- Keeps two battery packs from rattling under their clamp plate in a skiing robot, and evens out small differences in their height.
- Datum: the plate's middle, with u across and v up.
- Packs: each 1.3 kg, with a face 124 mm wide and 72 mm high, centred at u = ±67.2, v = 0. Each has a pull handle, 79 x 20 mm, which must stick out through the plate.
- Clamp plate: 284 x 60 mm, with two ears 18 mm wide at u = ±100 that reach up to v = 50. It stops 3.5 mm from the packs.
- The plate rests on 8 mm posts at (0, ±22), (±134.4, -22) and (±100, 41.2).
- Screw heads, 7.6 mm across, stand on its inner face at (±118, -16).
- Shocks of 1.5 g and more, down to -10 °C. It has to stay on the plate when that is lifted off.
- One a year.

The gap is 3.5 mm, so I take 5 mm foam. Squeezed by 1.5 mm, it presses on both packs and still follows a pack that is a little short.

It has the clamp plate's own outline, ears included, so it can be glued on edge to edge and lifts off with the plate. A laser cuts it from sheet in one go.

Two windows of 84 x 36 mm let the handles through with at least 2.5 mm to spare on each side. Above and below each window a 12 mm strip of foam still bears on the pack.

The posts must touch the plate itself, or the squeeze would depend on how hard the screws are turned. So each has a 9 mm hole round it. The same size clears the two 7.6 mm screw heads, which keeps all eight holes alike.

CAD program (build123d, mm):

```python
"""Battery pad. The clamp plate's middle, the brief's datum, is at (0, 2) here; the face glued to the plate is z = 0."""

from build123d import *

SHEET = 2
BACK_LOW = -36
BATTERY = (124, 72, 74)
BATTERY_PLAY = 1.2
PACK_POST_D = 8
PAD_T = 5
CLAMP_WINDOW = (84, 36)
BATTERY_Y, BATTERY_TOP = (BATTERY[0] + PACK_POST_D) / 2 + BATTERY_PLAY, BACK_LOW + SHEET + BATTERY[1]
COVER_POSTS = [(-118, -14), (118, -14)]
CLAMP_EARS = [(y, BATTERY_TOP + PACK_POST_D / 2 + BATTERY_PLAY) for y in (-100, 100)]
CLAMP_POSTS, CLAMP = [(-2 * BATTERY_Y, -20), (0, -20), (0, 24), (2 * BATTERY_Y, -20), *CLAMP_EARS], (284, 60, 3)
DOWN = (Align.CENTER, Align.CENTER, Align.MAX)


def top(points, z):
    return [Pos(u, v, z) for u, v in points]


def drill(places, d, depth):
    with Locations(*places):
        Cylinder(d / 2, depth, align=DOWN, mode=Mode.SUBTRACT)


def outline(points):
    """A polygon; a third number rounds that corner."""
    with BuildSketch() as shape:
        with BuildLine():
            Polyline(*[p[:2] for p in points], close=True)
        make_face()
        for u, v, r in (p for p in points if len(p) > 2):
            fillet(shape.vertices().sort_by_distance((u, v, 0))[0], r)
    face = shape.sketch.faces()[0]
    return Sketch([face if face.normal_at().Z > 0 else -face])


def window(u0, u1, v0, v1, r):
    return Pos((u0 + u1) / 2, (v0 + v1) / 2) * outline([(a * (u1 - u0) / 2, b * (v1 - v0) / 2, r) for a, b in ((-1, -1), (1, -1), (1, 1), (-1, 1))])


def clamp_outline(thickness):
    middle = BATTERY_TOP - BATTERY[1] / 2
    with BuildPart() as part:
        with BuildSketch():
            with Locations((0, middle)):
                RectangleRounded(CLAMP[0], CLAMP[1], 8)
            for y, z in CLAMP_EARS:
                add(window(y - 9, y + 9, middle, z + 9, 8))
            with Locations((-BATTERY_Y, middle), (BATTERY_Y, middle)):
                RectangleRounded(*CLAMP_WINDOW, 8, mode=Mode.SUBTRACT)
        extrude(amount=thickness)
    return part.part


with BuildPart() as part:
    add(clamp_outline(PAD_T))
    drill(top(CLAMP_POSTS + COVER_POSTS, PAD_T), PACK_POST_D + 1, PAD_T)

result = part.part
```
